Each drive tray needs its type and a warning sign where a technician sees them when fitting a drive on the bench. The place is the inner face of the left steel rail.

Positions are from the tray's front and underside. The free area begins behind a slit that ends at x = 58.5 and stops at a raised screw pad starting at x = 88.2. The flat face runs from z = 1.45, where a bend ends, to the rail's top at 16.5. Part of this area, x = 58.6 to 75 and z = 2.4 to 7, is raised by 0.2 and has small holes. The drive's side comes to 0.55 from the flat face and must not scrape the print. Indoor air, up to drive temperature. 200,000 a year.

Thickness matters most, since the drive passes close by. Over the raised patch there is 0.55 − 0.2 = 0.35 mm, and a 0.1 mm label leaves 0.25.

White PET suits this: it lies stiffly enough to bridge the small holes, and it doesn't soften at drive temperature. It is self-adhesive and die-cut on its liner, so the outline is a plain rectangle.

At 27.5 x 14 it uses nearly all of the free face. It starts 0.2 behind the slit, ends 2 short of the screw pad, and stays 1 below the rail's top edge, where handling would lift it.

The model, in CadQuery:

```python
"""Label, drawn lying flat. Its origin is its lower front corner, at x = 58.7 and z = 1.5 on the tray; x runs back, y up the rail and z from the rail toward the drive."""

import cadquery as cq

label_x, label_z, label_t = (58.7, 86.2), (1.5, 15.5), 0.1  # its place on the rail, over the raised patch

label = cq.Workplane("XY").box(
    label_x[1] - label_x[0], label_z[1] - label_z[0], label_t, centered=False
)

result = label
```
